One of two uprights that hang a drive wheel's axle under its steering ring. Datum: the axle, and the wheel's middle plane.

- Axle spigot: 131.9 across; its flange, 170 across, bears at 65 from the plane, with eight M8 on a 152 circle from 22.5° and an 8 mm dowel level with the axle.
- Spacer blocks bear at 40, out to 98 either side: M6 screws 129 up at ±71 and ±90; 6 mm dowels 123 up at ±61 and 129 up at ±80.5.
- Top plate bears 140 up: M10 at ±52.3, 52.3 from the plane; 8 mm dowels at ±32, 52.5 from the plane.
- A cable bundle 21 across crosses inward from the motor side. Its clip, 80 from the plane, centres it 127.5 up and 6 off the middle; from there it rises inward.
- The floor is 125 below the axle; keep 30 clear.
- Load 9.8 kN. 200 a year.

The load is light for the size: 9,810 / (132 × 25) = 3 MPa in the axle's seat. Aluminium is ample, and 6061-T6 plate can be milled without a pattern or mould.

The two bearing faces set the thickness at 25 mm, which leaves over 7 mm from the M10 threads in the upper edge to either face. Those are 20 mm deep, twice the screw's diameter, because aluminium threads are weak. The holes for the blocks' inner dowels come within 1.6 mm of them, but only below the first 14 mm of thread.

The plate is 196 mm wide, to cover the blocks, and rounded below. A flat 86 mm under the axle just backs the 170 mm flange and leaves 39 mm to the floor.

The bundle needs a way over the top. A slot 42 mm wide is cut there, with a floor that rises inward at 30°, so the cables meet a slope and not a square edge on the motor side. At the inner face the bare slope would end in a 60° edge, sharper still than a square one, which can chafe them: that edge is rounded to a 2 mm radius. The dowels for the top plate are pressed in here; the holes for the blocks' dowels are 0.03 mm over size, so that they slip. Two M5 threads flank the slot.

CAD program (CadQuery, mm):

```python
"""Rear plate. Z is the axle and runs outward from the wheel's middle plane; +X is up."""

from math import cos, radians, sin, sqrt, tan
import cadquery as cq


def polar(radius, angle):
    return radius * cos(radians(angle)), radius * sin(radians(angle))


def circle(radius, count, start=0):
    return [polar(radius, start + 360 * k / count) for k in range(count)]


PITCH = {3: 0.5, 4: 0.7, 5: 0.8, 6: 1, 8: 1.25, 10: 1.5}
CLEARANCE = {3: 3.4, 4: 4.5, 5: 5.5, 6: 6.6, 8: 9, 10: 11}
DOWEL_PLAY = 0.03  # a solid dowel is pressed into one piece, and the other piece's hole is reamed so much over size
LEAD_IN = 0.5
WHEEL_R = 125
DECK = 275
DECK_T = 10
SIDE_IN, SIDE_OUT, SIDE_HALF, SIDE_FLAT, SIDE_EDGE = 40, 65, 98, 86, 1.5
SIDE_TOP, SIDE_MID = DECK - DECK_T - WHEEL_R, (SIDE_IN + SIDE_OUT) / 2
RAMP_W, RAMP_FOOT, RAMP_ANGLE, RAMP_EDGE = 42, 104, 30, 2  # the cables cross the ramp's inner edge, which is rounded
CLIP_TAPS, CLIP_DEPTH = [(110.5, -42), (110.5, 42)], 10
BLOCK_H = 22
BLOCK_SCREW_X = (71, 90)
BLOCK_HOLES = [(SIDE_TOP - BLOCK_H / 2, side * x) for side in (-1, 1) for x in BLOCK_SCREW_X]
BLOCK_DOWEL_D, BLOCK_DOWEL_DEPTH, BLOCK_DOWEL_AT = 6, 9, [(61, 17), (80.5, 11)]  # from the middle, under the top
BLOCK_DOWELS = [(SIDE_TOP - drop, side * x) for side in (-1, 1) for x, drop in BLOCK_DOWEL_AT]
DECK_DOWEL_X = 32
DOWEL_D = 8
DOWEL_DEPTH = 12
RING_BOLT_R = 74
RING_THREAD = 20
SIDE_BOLT_ANGLE = 45
SPIGOT_SEAT_R = 66
SPIGOT_BOLTS = circle(76, 8, 22.5)
SPIGOT_DOWEL = polar(76, 90)


def on(station, points, facing=1):
    """Places on a face square to Z, which looks along +Z or -Z."""
    plane = cq.Plane(origin=(0, 0, station), xDir=(1, 0, 0), normal=(0, 0, facing))
    return cq.Workplane(plane).pushPoints([(x, facing * y) for x, y in points])


def drilled(places, mouth, d, depth, tip=140):
    """Tools for holes with the drill's point; the mouth is the profile above the drilled bore."""
    point = d / 2 / tan(radians(tip / 2))
    profile = [(0, 0), *mouth, (d / 2, -depth), (0, -depth - point)]
    tool = cq.Workplane("XZ").polyline(profile).close().revolve(360, (0, 0), (0, 1)).val()
    return places.eachpoint(lambda place: tool.moved(place), True)


def blind(places, d, depth):
    """A drilled or reamed hole with the drill's point."""
    return drilled(places, [(d / 2, 0)], d, depth)


def core(d):
    """The tap drill of a coarse thread."""
    return round(d - PITCH[d] + 0.001, 1)


def tapped(places, d, depth):
    mouth = [(d / 2, 0), (d / 2, -depth), (core(d) / 2, -depth)]
    return drilled(places, mouth, core(d), depth + 2.5 * PITCH[d])


def lead_in(places, d, depth, size=LEAD_IN):
    """A blind hole with a chamfered mouth."""
    return drilled(places, [(d / 2 + size, 0), (d / 2, -size)], d, depth)


def side_outline():
    corner = sqrt(SIDE_HALF**2 - SIDE_FLAT**2)
    return (
        cq.Workplane("XY", origin=(0, 0, SIDE_IN))
        .moveTo(0, -SIDE_HALF)
        .lineTo(SIDE_TOP, -SIDE_HALF)
        .lineTo(SIDE_TOP, SIDE_HALF)
        .lineTo(0, SIDE_HALF)
        .threePointArc(polar(SIDE_HALF, 120), (-SIDE_FLAT, corner))
        .lineTo(-SIDE_FLAT, -corner)
        .threePointArc(polar(SIDE_HALF, -120), (0, -SIDE_HALF))
        .close()
    )


def top_edge(across, station=SIDE_MID):
    """Two places on a side plate's upper edge."""
    return cq.Workplane("YZ", origin=(SIDE_TOP, 0, 0)).pushPoints([(side * across, station) for side in (-1, 1)])


def side_plate():
    """What both side plates have: outline, cable ramp, and the holes for the blocks and the top plate."""
    rise = (SIDE_OUT - SIDE_IN) * tan(radians(RAMP_ANGLE))
    # The cut reaches past the inner face and down along it, so that the ramp's inner edge is a corner to round
    ramp = (
        cq.Workplane("XZ")
        .polyline([(RAMP_FOOT, SIDE_OUT), (RAMP_FOOT + rise, SIDE_IN), (RAMP_FOOT, SIDE_IN), (SIDE_TOP, 0), (SIDE_TOP, SIDE_OUT)])
        .close()
        .extrude(RAMP_W / 2, both=True)
        .edges(cq.selectors.NearestToPointSelector((RAMP_FOOT + rise, 0, SIDE_IN)))
        .fillet(RAMP_EDGE)
    )
    return (
        side_outline()
        .extrude(SIDE_OUT - SIDE_IN)
        .faces(">Z")
        .edges("not >X")
        .chamfer(SIDE_EDGE)
        .cut(ramp)
        .faces(">Z")
        .workplane(origin=(0, 0, 0))
        .pushPoints(BLOCK_HOLES)
        .hole(CLEARANCE[6])
        .cut(tapped(on(SIDE_OUT, CLIP_TAPS), 5, CLIP_DEPTH))
        .cut(tapped(top_edge(*polar(RING_BOLT_R, SIDE_BOLT_ANGLE)), 10, RING_THREAD))
        .cut(lead_in(on(SIDE_IN, BLOCK_DOWELS, -1), BLOCK_DOWEL_D + DOWEL_PLAY, BLOCK_DOWEL_DEPTH))
    )


result = (
    side_plate()
    .faces(">Z")
    .workplane(origin=(0, 0, 0))
    .cskHole(2 * SPIGOT_SEAT_R, 2 * (SPIGOT_SEAT_R + LEAD_IN), 90)
    .faces(">Z")
    .workplane(origin=(0, 0, 0))
    .pushPoints(SPIGOT_BOLTS)
    .hole(8)
    .cut(blind(on(SIDE_OUT, [SPIGOT_DOWEL]), DOWEL_D, DOWEL_DEPTH))
    .cut(blind(top_edge(DECK_DOWEL_X), DOWEL_D, DOWEL_DEPTH))
)
```
